Design the driven wheel of a toothed-belt stage that turns the hollow input shaft of a robot's forearm reducer at up to 4,000 rpm, with a peak of 1.4 N m. The shaft is Ø30 outside and Ø21 inside, stands 8 mm out of the reducer, and has four M2.5 threads on Ø25.5 in its end; the belt, HTD 3M and 6 mm wide, runs centred on the plane of that end, from a 30-tooth wheel flanged on both sides, and the stage must gear down by 30:44. A Ø18.5 cable tube, which doesn't turn with the shaft, passes through it, and the belt is slipped on last, from the free end; yearly need 400.

The ratio gives 44 teeth, 41.3 mm over the tips. The pulley is turned from 6061-T6 bar, and its grooves are milled.

A hub beside the teeth would push the belt off its plane, so the rim sits over the shaft's end. A Ø30 bore, 5 mm deep, centres it there, and 4.3 mm of metal remain below the tooth roots. A 3.5 mm web lies on the end face and takes the four M2.5 screws. At peak they share 1.4 / 0.01275 = 110 N.

The web's hole is Ø21 like the shaft's, so the cable tube keeps 1.25 mm all round. The teeth are 7 mm wide for the 6 mm belt. Only the reducer side has a flange; the open end lets the belt slip on, and the motor's wheel guides it.

The part in build123d (millimetres):

```python
"""Pulley 44, along z from the reducer's output face: the hollow shaft ends at z = 48, and the pulley's open end looks to +z."""

import math
from collections import namedtuple
from build123d import *

CUT = Mode.SUBTRACT
DRILL_POINT = math.tan(math.radians(20)) / 2  # height of a 140 degree point, per diameter
CLEAR = {2.5: 2.7, 3: 3.4, 4: 4.5, 5: 5.5, 6: 6.6, 8: 9, 10: 11, 12: 13.5}


def polar(r, angle):
    return r * math.cos(math.radians(angle)), r * math.sin(math.radians(angle))


def circle_of(d, count, start=None):
    return [polar(d / 2, (180 / count if start is None else start) + 360 * k / count) for k in range(count)]


def above(z=0, x=0, y=0):
    return Plane((x, y, z), (1, 0, 0), (0, 0, 1))


Screws = namedtuple("Screws", "on spots size length grip deep norm fine", defaults=(None, "ISO4762", None))
Holes = namedtuple("Holes", "on spots d deep")
Round = namedtuple("Round", "outside inside")
Gear = namedtuple("Gear", "out nose hub centre body front flange back pilot end ring output wave shaft tip grams")
GEAR_20_HOLLOW = Gear(70, 12, 22, 30, 90, 12, 90, 30, 70, 40, (83, 12, 3), (58, 8, 4), 48, 30, 48, 1390)
HOLLOW_BORE = 21
Pulley, PULLEY_FLANGE = namedtuple("Pulley", "teeth pitch width"), 1.5
PULLEY_44 = Pulley(44, 3, 7)
HTD_GROOVE, HTD_FLANK = {5: (2.16, 1.56, 0.48), 3: (1.28, 0.91, 0.3)}, 7  # HTD 5M and 3M: depth, root radius and tip radius; angle of a flank


def tip_d(p):
    return p.teeth * p.pitch / math.pi - {5: 1.14, 3: 0.76}[p.pitch]


def flange_d(p):
    return round(tip_d(p)) + 5


def toothed(p, z):
    """The flange and the toothed rim of a pulley whose belt runs at z."""
    low = z - p.width / 2
    return [(flange_d(p), low - PULLEY_FLANGE, low), (tip_d(p), low, low + p.width)]


J4_BELT_Z = 48
J4_PULLEY = Round(toothed(PULLEY_44, J4_BELT_Z), [(GEAR_20_HOLLOW.shaft, 43, GEAR_20_HOLLOW.tip), (HOLLOW_BORE, GEAR_20_HOLLOW.tip, 51.5)])
J4_PULLEY_SCREWS = Screws(above(GEAR_20_HOLLOW.tip), circle_of(25.5, 4), 2.5, 8, 3.5)


def turned(profile, on=Plane.XY, mode=Mode.ADD, r=0):
    """Revolves (diameter, z) points about the normal of a plane."""
    face = Face(Wire.make_polygon([(d / 2, 0, z) for d, z in profile]))
    if r:
        face = face.fillet_2d(r, [v for v in face.vertices() if v.X > 0.1])
    revolve(on * face, Axis(on.origin, on.z_dir), mode=mode)


def pattern_cut(profile, on, spots):
    tool = Solid.revolve(Face(Wire.make_polygon([(d / 2, 0, z) for d, z in profile])), 360, Axis.Z)
    add([on.location * Pos(x, y) * tool for x, y in spots], mode=CUT)


def drill(*sets):
    for h in sets:
        pattern_cut([(0, 0.1), (h.d, 0.1), (h.d, -h.deep), (0, -h.deep - h.d * DRILL_POINT)], h.on, h.spots)


def clearance(s, on=None):
    """The holes through which a set of screws passes, from under their heads."""
    return Holes((on or s.on).offset(s.grip), s.spots, CLEAR[s.size], s.grip + 0.5)


def flank(steps, inside=False):
    """The (diameter, z) points along one side of a turned piece, with a lead-in on every square outer corner."""
    points = [p for d, z0, z1, *end in steps for p in ((d, z0), (end[0] if end else d, z1))]
    points = [p for k, p in enumerate(points) if k == 0 or p != points[k - 1]]
    way, out = -1 if inside else 1, []
    ends = [(points[0][0] - way * 9, points[0][1]), *points, (points[-1][0] - way * 9, points[-1][1])]
    for (d0, z0), (d, z), (d1, z1) in zip(ends, ends[1:], ends[2:]):
        if z0 == z and d1 == d and way * (d - d0) > 0.9:
            out += [(d - way * 0.6, z), (d, z + 0.3)]
        elif z1 == z and d0 == d and way * (d - d1) > 0.9:
            out += [(d, z - 0.3), (d - way * 0.6, z)]
        else:
            out.append((d, z))
    return out


def flanks(piece):
    """Outside and inside of a turned piece; a blind bore ends on the axis."""
    outside, inside = flank(piece.outside), flank(piece.inside, True) if piece.inside else []
    if inside and inside[-1][1] < outside[-1][1]:
        inside[-2:] = [(piece.inside[-1][0], piece.inside[-1][2]), (0, piece.inside[-1][2])]
    return outside, inside


def lathe(piece):
    outside, inside = flanks(piece)
    through = inside and inside[-1][0]
    turned(outside + ([] if through else [(0, outside[-1][1])]) + (inside[::-1] or [(0, outside[0][1])]))


def groove(w, inset=0):
    """One HTD groove about +x, from tip to tip; with an inset, the line that lies so far inside it."""
    depth, root, tip = HTD_GROOVE[w.pitch]
    r, along, across = tip_d(w) / 2, Vector(polar(1, HTD_FLANK)), Vector(polar(1, HTD_FLANK + 90))
    centre = Vector(r - depth + root, 0)
    foot = centre + across * (root + tip)
    corner = foot + along * (math.sqrt((r - tip) ** 2 - foot.dot(across) ** 2) - foot.dot(along))
    out = corner.normalized()
    side = [corner + way * (tip + inset) for way in (out, (out - across).normalized(), -across)] + [centre + across * (root - inset)]
    p = [*side, centre - (root - inset, 0), *(Vector(v.X, -v.Y) for v in side[::-1])]
    return Wire([Edge.make_three_point_arc(*p[:3]), Edge.make_line(*p[2:4]), Edge.make_three_point_arc(*p[3:6]), Edge.make_line(*p[5:7]), Edge.make_three_point_arc(*p[6:])])


def teeth(w, blank):
    """Cuts the grooves into the last step of a turned blank."""
    line = groove(w)
    gap = Face(Wire([*line.edges(), *Wire.make_polygon([line @ 1, (line @ 1) * 1.1, (line @ 0) * 1.1, line @ 0], close=False).edges()]))
    with BuildSketch(above(blank.outside[-1][1])) as gaps:
        with PolarLocations(0, w.teeth):
            add(gap)
    extrude(gaps.sketch, w.width, dir=(0, 0, 1), mode=CUT)


with BuildPart() as p:
    lathe(J4_PULLEY)
    teeth(PULLEY_44, J4_PULLEY)
    drill(clearance(J4_PULLEY_SCREWS))

result = p.part
```
